- Job: a smooth floor for a flat band of six cables that rolls round a robot's elbow joint. Without it, the band would drop onto the reducer's screws.
- Datum: the face of the reducer's turning carrier, heights toward the forearm.
- Housing: a 187 bore with a narrow shoulder at −7.5.
- Reducer case: 148 across, its end face at −8, standing still with the housing.
- Carrier: 124 across, up to 0. From there a neck of 114 goes on upward. Both turn 140° each way.
- Band: covers radii from 58.8 to 92.3. Its middle plane is at 6.5, and its thickest cable is 6 mm. It comes in through a window in the housing's wall, across the part's outer edge.
- The band is laid down and lifted off at every stroke.
- Sixteen reducer screws lie underneath, so the part must come out for service, though nothing can reach behind it.
- Yearly need: 300.

The band needs support over almost the whole ring between neck and housing, so the tray is a ring turned from hollow bar. It is 6061-T6, hard-anodised because cables rub on it at every stroke.

Its outside is 187.09 mm, a light press in the 187 mm bore, and it stops on the shoulder. No screw head stands in the band's way. The top lies at 3 mm, just under the thickest cable.

The bore has two steps. Low down it is 128 mm and clears the carrier by 2 mm all round. Above the carrier, a lip 2 mm thick reaches in to 116 mm, 1 mm from the turning neck. The lip carries the innermost cable.

For removal there are three M5 threads right through, on a 138 mm circle. Screws turned into them bear on the reducer's fixed case and jack the tray out evenly.

Cables run over the mouths of these threads and over the outer edge of the top. The mouths lie at radii from 66.5 to 71.5 mm, and a 6 mm cable rolls at 67 mm; sharp edges would cut into its jacket. So the mouths have a 6 mm countersink and the edge a 0.5 mm radius, both smoothed before anodising.

The part in FreeCAD (millimetres):

```python
"""Band tray. The band rolls on it, clear of the reducer's screws. The carrier's face lies at z = 168, and +z points toward the forearm"""

import math

import FreeCAD as App
import Part
from FreeCAD import Vector

LEAD = 0.8
RV3_OD, RV3_BODY, RV3_CARRIER = 183, 148, 124  # size 60N
J3_Y = 168
NECK_R = 57
LOOP_TRAY_Y = (160.5, 171)


def ring(circle, count, z):
    """Points on a bolt circle."""
    angles = [2 * math.pi * k / count for k in range(count)]
    return [Vector(circle / 2 * math.cos(a), circle / 2 * math.sin(a), z) for a in angles]


BOTTOM, TOP = LOOP_TRAY_Y
TRAY_R = (RV3_OD + 4) / 2 + 0.045
ROUND = 0.5  # the band comes in over the rounded edge

# Half section (radius, height), from the inner end of the rounded edge to its outer end
TRAY_INSIDE = [(NECK_R + 1, TOP), (NECK_R + 1, J3_Y + 1), (RV3_CARRIER / 2 + 2, J3_Y + 1), (RV3_CARRIER / 2 + 2, BOTTOM)]
TRAY_OUTSIDE = [(TRAY_R - LEAD, BOTTOM), (TRAY_R, BOTTOM + LEAD), (TRAY_R, TOP - ROUND)]
points = [Vector(r, 0, z) for r, z in [(TRAY_R - ROUND, TOP)] + TRAY_INSIDE + TRAY_OUTSIDE]
bulge = ROUND * (1 - math.sqrt(0.5))
edge = Part.Arc(points[-1], Vector(TRAY_R - bulge, 0, TOP - bulge), points[0]).toShape()
section = Part.Face(Part.Wire(Part.makePolygon(points).Edges + [edge]))
tray = section.revolve(Vector(0, 0, 0), Vector(0, 0, 1), 360)

# screws that bear on the case jack it out
TRAY_TAPS = [Part.makeCylinder(5 / 2, TOP - BOTTOM + 2, p) for p in ring(RV3_BODY - 10, 3, BOTTOM - 1)]
# cables run over the threads' mouths; the cone's tip ends inside the thread
TRAY_SINKS = [Part.makeCone(2, 6, 4, p) for p in ring(RV3_BODY - 10, 3, TOP - 1)]

result = tray.cut(TRAY_TAPS).cut(TRAY_SINKS)
Part.show(result)
```
